In a drone's power box the battery's current is shared between four arms. Each pole, plus and minus, needs one conductor: 2,400 a year, and one piece should serve both.

Measure from the middle of the conductor, along it. The battery's lug sits 20 mm to one side and a small lug for the electronics 20 mm to the other. The arms' lugs sit 53 mm out on both sides, two leads on each. All are M6 lugs, and the fitter reaches them from the front only. The box offers plastic posts for 2.9 mm tapping screws at ±36.5 mm. The other pole's centre line is 42 mm away, and the box is 250 mm long inside.

The supply is 66.6 V, with 200 A for minutes and 600 A for seconds. The box is sealed, but damp can get in when it is opened.

From the battery's lug the current parts, half to each end, so no section carries much more than 100 A for long, or 300 A for seconds. The narrowest place is beside an M6 hole in a bar 16 × 5 mm: (16 − 6) × 5 = 50 mm². That is 2 A/mm² in steady use and 6 at peak, cool enough for a closed box.

Copper plate is laser-cut to 124 × 16 mm with 3 mm corners, then drilled, tapped and tinned against damp.

The 5 mm thickness also serves the threads. Four M6 holes at ±20 and ±53 are tapped straight into the bar, giving five full turns, so the fitter needs no nut behind it. Two 3.4 mm holes at ±36.5 take the fixing screws. The holes are even about the middle, so the same bar suits either pole, with the battery's lug on the left or the right. Between bars 26 mm stays clear.

The model, in OpenSCAD:

```openscad
// Bus bar.

$fn = 96;

LEAD_Y = 20;
BAR_L = 124;
BAR_W = 16;
BAR_T = 5;
ARM_STUD_Y = 53;
BAR_FIX_Y = 36.5;
SIDES = [-1, 1];

BAR_R = 3;
STUD_D = 6;     // M6, tapped right through
BAR_FIX_D = 3.4;

module bar_holes() {
    for (s = SIDES) {
        for (y = [LEAD_Y, ARM_STUD_Y])
            translate([s * y, 0]) circle(d = STUD_D);
        translate([s * BAR_FIX_Y, 0]) circle(d = BAR_FIX_D);
    }
}

module bus_bar_blank() {
    offset(r = BAR_R)
        square([BAR_L - 2 * BAR_R, BAR_W - 2 * BAR_R], center = true);
}

linear_extrude(height = BAR_T)
    difference() {
        bus_bar_blank();
        bar_holes();
    }
```
